**Background:** Gas rises through an upright, water-cooled can on its way to a rotary pump. Four equal plates inside make it wind from side to side, so that its oil vapour meets cold metal and condenses.

**Requirements**
- The can is a stainless tube of 70.0 mm bore. Each plate takes its cooling from this wall.
- A stainless post, 6.35 mm across, stands on the can's axis and carries the plates level, 15 mm apart. Each is turned by 180° from the one below.
- No gas may rise straight through all four.
- The outlet above has a 24 mm bore, 452 mm². The plates must leave a wider way than that everywhere.
- Caught oil must drip back down.
- Vacuum, with oil vapour; no paint, zinc or leaded brass.
- 300 pumps a year, so 1,200 plates.

Each plate is a disc with one side cut off straight, 18 mm from the centre. The opening beside the cut is 723 mm², 1.6 times the outlet. Between plates, gas has 15 − 1.2 = 13.8 mm of height; at the cut edge, where this way is narrowest, that makes 13.8 × 60 = 828 mm².

The cut lies beyond the centre, so neighbouring plates overlap by 36 mm. Any vertical line meets at least two of the four, and oil drips off the straight edges.

The disc is 69.8 mm across, 0.1 mm clear of the wall all round. That gap suits brazing, and about 240° of the edge is joined to the cooled can. The 6.55 mm hole slides over the post, where the plate is welded before the can is brazed.

At 1,200 a year, one flat outline from 1.2 mm sheet suits the laser and needs no tool. 304L welds to the post and goes into the vacuum bare.

The model, in CadQuery:

```python
"""Trap plate."""

import cadquery as cq

SHEET = 1.21
ROD_D = 6.35
TRAP_D = 69.8
TRAP_CUT = 18


def disc(d, thickness, holes):
    """A round plate with holes (x, y, d)."""
    part = cq.Workplane("XY").circle(d / 2).extrude(thickness)
    for x, y, hole in holes:
        part = part.cut(cq.Workplane("XY").center(x, y).circle(hole / 2).extrude(thickness))
    return part


result = disc(TRAP_D, SHEET, [(0, 0, ROD_D + 0.2)]).cut(
    cq.Workplane("XY")
    .box(TRAP_D, 2 * TRAP_D, 4 * SHEET, centered=(False, True, True))
    .translate((TRAP_CUT, 0, 0))
)
```
